The speed of an air gripper is set by screwing a needle in or out of an orifice. Datum: the gripper's outer face, z outward. 20,000 a year.
- Orifice: 1.2 mm, starting at z = -9.5 with a 0.3 mm countersink at 90 degrees.
- Housing: M2.5 x 0.45 thread from z = 2 to -2.1, then a 3.5 mm bore inward to z = -7. The needle is fitted from the inner end.
- Seal: 2 x 1 mm O-ring in that bore.
- A 2 mm high lock nut sits on the housing's outer end.
- Adjustment: by screwdriver, fine over about 4.5 turns, from shut to fully open.
- At up to 1.05 MPa the needle must never come out.
- Room: at most 8 mm outside the face.

Fine control asks for a slender taper. At 2 degrees a side, one turn of 0.45 mm opens π x 1.2 x 0.45 x tan 2° = 0.06 mm². The taper is 2.4 mm long and 1.19 mm at its root, so its tip is still inside the orifice after 4.5 turns. Behind it a 45 degree cone shuts on the countersink. Metal on metal will weep a little, which is acceptable in a throttle.

I turn it from brass, slotting the blank first, and nickel plate it. A 3.4 mm collar runs in the housing's bore and cannot pass the M2.5 thread, so the air cannot drive the needle out. The collar also holds the O-ring, in a groove with a 2 mm root that squeezes the cord by a quarter.

The outer end has a slot 0.5 wide and 0.8 deep on a plain 1.9 mm nose. At 3.5 turns open it stands 5.8 mm out; shut, it still clears the lock nut.

The model, in FreeCAD:

```python
"""Needle."""

import FreeCAD as App
import Part
from FreeCAD import Vector
from math import radians, tan

M2_5 = (2.5, 0.45, 2.05)
EDGE = 0.3  # broken edges, countersinks and lead-ins
FINE_EDGE = 0.2
VALVE_DEPTH = 9.5
ORIFICE_D = 1.2
NEEDLE_BORE = 3.5
NEEDLE_BORE_Z = -2.1
NEEDLE_TOP, NEEDLE_SLOT_W, NEEDLE_SLOT_DEPTH = 5.8, 0.5, 0.8
NOSE_D, NOSE_L = 1.9, 1  # the slotted end is plain
NEEDLE_IN, NEEDLE_OUT = 3.5 * M2_5[1], M2_5[1]  # travel to the seat, and until the collar meets the housing
COLLAR_D, COLLAR_LAND, NEEDLE_SEAL, NEEDLE_SEAL_W = 3.4, 0.6, (2, 1), 1.3
STEM_D, TAPER_D, TAPER_L, TAPER = 2.4, ORIFICE_D - 0.01, 2.4, 2
COLLAR_TOP = NEEDLE_BORE_Z - NEEDLE_OUT
NEEDLE_SEAL_Z = COLLAR_TOP - COLLAR_LAND - NEEDLE_SEAL_W
NECK_D, NECK_L = 1.9, 0.9  # thread relief over the collar


def half_section(points):
    """The half section of a round piece, from (radius, z) corners."""
    corners = [Vector(r, 0, z) for r, z in points]
    return Part.Face(Part.makePolygon(corners + corners[:1]))


def groove(root_d, mouth_d, z, width):
    """The section of a ring groove that starts at z."""
    root, mouth = root_d / 2, mouth_d / 2
    return half_section([(root, z), (mouth, z), (mouth, z + width), (root, z + width)])


def revolve(section):
    """A full turn of a section about the Z axis."""
    return section.revolve(Vector(0, 0, 0), Vector(0, 0, 1), 360)


def needle_outline():
    """Taper, shut-off cone, stem, collar, thread and nose, from the tip out."""
    apex = NEEDLE_IN - VALVE_DEPTH - EDGE - ORIFICE_D / 2
    root, stem, thread, nose = TAPER_D / 2, STEM_D / 2, M2_5[0] / 2, NOSE_D / 2
    collar_foot, nose_foot = NEEDLE_SEAL_Z - COLLAR_LAND, NEEDLE_TOP - NOSE_L
    return [(root - TAPER_L * tan(radians(TAPER)), apex + root - TAPER_L), (root, apex + root), (stem, apex + stem),
            (stem, collar_foot), (COLLAR_D / 2, collar_foot), (COLLAR_D / 2, COLLAR_TOP), (thread, COLLAR_TOP),
            (thread, nose_foot - FINE_EDGE), (nose, nose_foot), (nose, NEEDLE_TOP - FINE_EDGE), (nose - FINE_EDGE, NEEDLE_TOP)]


outline = needle_outline()
needle = revolve(half_section([(0, outline[0][1]), *outline, (0, NEEDLE_TOP)]))
needle = needle.cut(revolve(groove(NEEDLE_SEAL[0], NEEDLE_BORE, NEEDLE_SEAL_Z, NEEDLE_SEAL_W)))
needle = needle.cut(revolve(groove(NECK_D, NEEDLE_BORE, COLLAR_TOP, NECK_L)))
slot = Part.makeBox(2 * M2_5[0], NEEDLE_SLOT_W, NEEDLE_SLOT_DEPTH,
                    Vector(-M2_5[0], -NEEDLE_SLOT_W / 2, NEEDLE_TOP - NEEDLE_SLOT_DEPTH))
needle = needle.cut(slot).removeSplitter()

result = needle
Part.show(result)
```
